A small lever locks a drone's folding arm, and it needs a return spring. The lever turns on an upright post over a flat metal pad. Datum: the post's axis at the pad's face, with the lever shut.

The lever's round boss is 14 mm across and fills the first 7.2 mm above the pad. Above that, a tail 2.5 mm wide runs from the post to x = -11, up to z = 12.6. The pad has a 1.6 mm hole, 4.5 mm deep, at x -10.8, y -4.9. With the arm out, the arm's catch stands beside the pad: its face is at x = 9, 12 mm wide and up to z = 6.7.

Seen from above, the spring turns the lever clockwise, with about 0.1 N m when shut. A thumb opens it 40 degrees anticlockwise. With the arm folded it runs 40 degrees clockwise past shut, and the spring must still press there. Expect spray, mud and washing. 800 a year.

The room is a ring round the boss, under the lever, so I coil a torsion spring there. Stainless 301 wire stands the spray. With 1.2 mm wire on an 8.0 mm mean radius and 3.8 turns, the rate is about 0.60 N m a turn. Wound 60 degrees it gives 0.10 N m shut. It keeps 0.03 on the far stop and reaches 0.17 when open, where the wire sees about 1,040 MPa, which hard-drawn spring wire bears.

The coil lies between 0.5 and 6.5 mm above the pad, below the lever. Its inside is 0.4 mm clear of the boss. Opening the lever winds it tighter, and some 0.2 mm is still left.

Outside, the arm's catch sets the size. A coil of 8.3 mm mean radius reaches x = 8.9, 0.1 mm from the catch, and its 0.7 mm of play on the boss lets it rub there. At 8.0 mm it reaches x = 8.6 and stands 0.4 mm from the catch. That is as much as its play on the boss, so even pushed right over it only just meets the catch and doesn't press on it.

The lower end leaves the coil straight for 7.3 mm and bends down 3.5 mm into the pad's hole. The upper end bends up against the tail's side at x = -8.0 and overlaps it by 3.2 mm. The shape is given as fitted; the coil is made 60 degrees short, on a mean radius of 8.37 mm, so that hooking it on sets the load and draws it in to 8.0 mm.

CAD program (CadQuery, mm):

```python
"""Latch spring. Hooking it on winds it up, so that it turns the shut lever clockwise with 0.1 N m; z = 0 is the pad's face."""

import math
import cadquery as cq


def sin(degrees):
    return math.sin(math.radians(degrees))


def cos(degrees):
    return math.cos(math.radians(degrees))


LEVER_RIB = 2.5
WIRE_D = 1.2
COIL_R = 8.0  # as fitted, midway between the lever's boss and the arm's catch; 8.37 free
COIL_PITCH = 1.25
COIL_LOW = 1.15
COIL_FROM = 252
COIL_ANGLE = 1368
SPRING_LEG = 7.3
SPRING_BEND = 1.5
SPRING_HOOK = 3


def turned(point, angle):
    return (point[0] * cos(angle) - point[1] * sin(angle), point[0] * sin(angle) + point[1] * cos(angle))


HOOK_AT = turned((COIL_R, -SPRING_LEG - SPRING_BEND), COIL_FROM)
COIL_HIGH = COIL_LOW + COIL_PITCH * COIL_ANGLE / 360
SPRING_TAIL = (LEVER_RIB + WIRE_D) / 2 - SPRING_BEND
SPRING_TIPS = (HOOK_AT, (-COIL_R, -SPRING_TAIL - SPRING_BEND))


def leg_points(end, way, leg, tip, up):
    """From the coil's end: the straight's two ends, the bend's middle and end, the hook's tip."""
    corner = end + way * leg
    bend = cq.Edge.makeTangentArc(corner, way, cq.Vector(*tip, corner.z + up * SPRING_BEND))
    hook = bend.positionAt(1)
    return [end, corner, bend.positionAt(0.5), hook, hook + bend.tangentAt(1) * SPRING_HOOK]


def leg_edges(a, b, c, d, e):
    return [cq.Edge.makeLine(a, b), cq.Edge.makeThreePointArc(b, c, d), cq.Edge.makeLine(d, e)]


coil = (
    cq.Wire.makeHelix(COIL_PITCH, COIL_HIGH - COIL_LOW, COIL_R, center=cq.Vector(0, 0, COIL_LOW))
    .rotate(cq.Vector(0, 0, 0), cq.Vector(0, 0, 1), COIL_FROM)
    .Edges()[0]
)
low = leg_points(coil.positionAt(0), coil.tangentAt(0) * -1, SPRING_LEG, SPRING_TIPS[0], -1)[::-1]
high = leg_points(coil.positionAt(1), coil.tangentAt(1), SPRING_TAIL, SPRING_TIPS[1], 1)
wire = cq.Wire.assembleEdges([*leg_edges(*low), coil, *leg_edges(*high)])

result = (
    cq.Workplane(cq.Plane(origin=low[0], normal=low[1] - low[0]))
    .circle(WIRE_D / 2)
    .sweep(wire, transition="transformed")
)
```
